Two ring magnets tell a servo motor its angle, and this part carries them on the shaft at up to 4,800 rpm. One ring is 48 x 59 x 1.5 mm, the other 64 x 73 x 2.5 mm; both are glued on, and their upper faces must lie in one plane for sensors on the underside of a single board. Measured up from the shaft shoulder that the part rests on, the board begins at 6.5 mm, has a 50 mm hole, and is fitted afterwards. A fixed cover begins at 9.7 mm. The shaft is 37.97 mm across, with two flats, 5 mm high and 90 degrees apart, centred at 6.2 mm. A fixed steel cup of 80 mm bore surrounds the rings and ends at 4.7 mm. 2,000 a year are wanted.

Steel here would bend the rings' fields, so the hub is aluminium. Bore and both ring seats are turned from tube in one chucking, since a ring that runs out shows up as an angle error at any one sensor.

The outer ring lies on a 1.5 mm flange and the inner one on a step 1 mm higher. With their different thicknesses, both end 4 mm above the shoulder, 2.5 mm under the board. The seats are 0.2 mm smaller than the rings' bores, for glue. That still lets a ring sit 0.1 mm off centre, which a single sensor over the outer ring would read as up to 0.17 degrees; the board therefore has sensors opposite each other, whose mean cancels it.

A neck rises through the board's hole to 9 mm, with 1.1 mm of air round it. It gives the two M3 set screws 4.9 mm of wall, above the rings and opposite the shaft's flats. Being 90 degrees apart, they push the hub firmly against the far side of the shaft. They must be tightened before the board goes on, with a key that passes over the cup's rim.

The model, in FreeCAD:

```python
"""Encoder hub."""

import math
import FreeCAD as App
import Part
from FreeCAD import Vector

EDGE = 0.3
TAIL_D = 38
HUB_H, HUB_FLANGE_T, HUB_STEP_H = 9, 1.5, 1
COARSE_RING = (48, 59, 1.5)  # two poles: bore, outside, thickness
FINE_RING = (64, 73, 2.5)  # 32 pole pairs, each read to 12 bits: 17 bits a turn
RING_PLAY = 0.2  # for the glue; opposite sensors cancel what the rings run out
SET_SCREW_AT = 6.2
SET_SCREW_ANGLES = (0, 90)


def polar(radius, angle):
    return radius * math.cos(math.radians(angle)), radius * math.sin(math.radians(angle))


def half_section(*corners):
    """A face to revolve about z. A corner is (diameter, z), with a chamfer as a third size."""
    vertices = [Vector(d / 2, 0, z) for d, z, *_ in corners]
    points = []
    for i, (vertex, corner) in enumerate(zip(vertices, corners)):
        if len(corner) == 3:
            size = corner[2]
            for neighbour in (vertices[i - 1], vertices[(i + 1) % len(vertices)]):
                points.append(vertex + (neighbour - vertex).normalize() * size)
        else:
            points.append(vertex)
    return Part.Face(Part.makePolygon(points + points[:1]))


step = HUB_FLANGE_T + HUB_STEP_H
fine, coarse = FINE_RING[0] - RING_PLAY, COARSE_RING[0] - RING_PLAY
hub = half_section(
    (TAIL_D, 0, EDGE), (FINE_RING[1], 0, EDGE), (FINE_RING[1], HUB_FLANGE_T), (fine, HUB_FLANGE_T), (fine, step, EDGE),
    (coarse, step), (coarse, HUB_H, EDGE), (TAIL_D, HUB_H, EDGE)).revolve(Vector(0, 0, 0), Vector(0, 0, 1), 360)
for angle in SET_SCREW_ANGLES:
    hub = hub.cut(Part.makeCylinder(3 / 2, COARSE_RING[0], Vector(0, 0, SET_SCREW_AT), Vector(*polar(1, angle), 0)))

result = hub
Part.show(result)
```
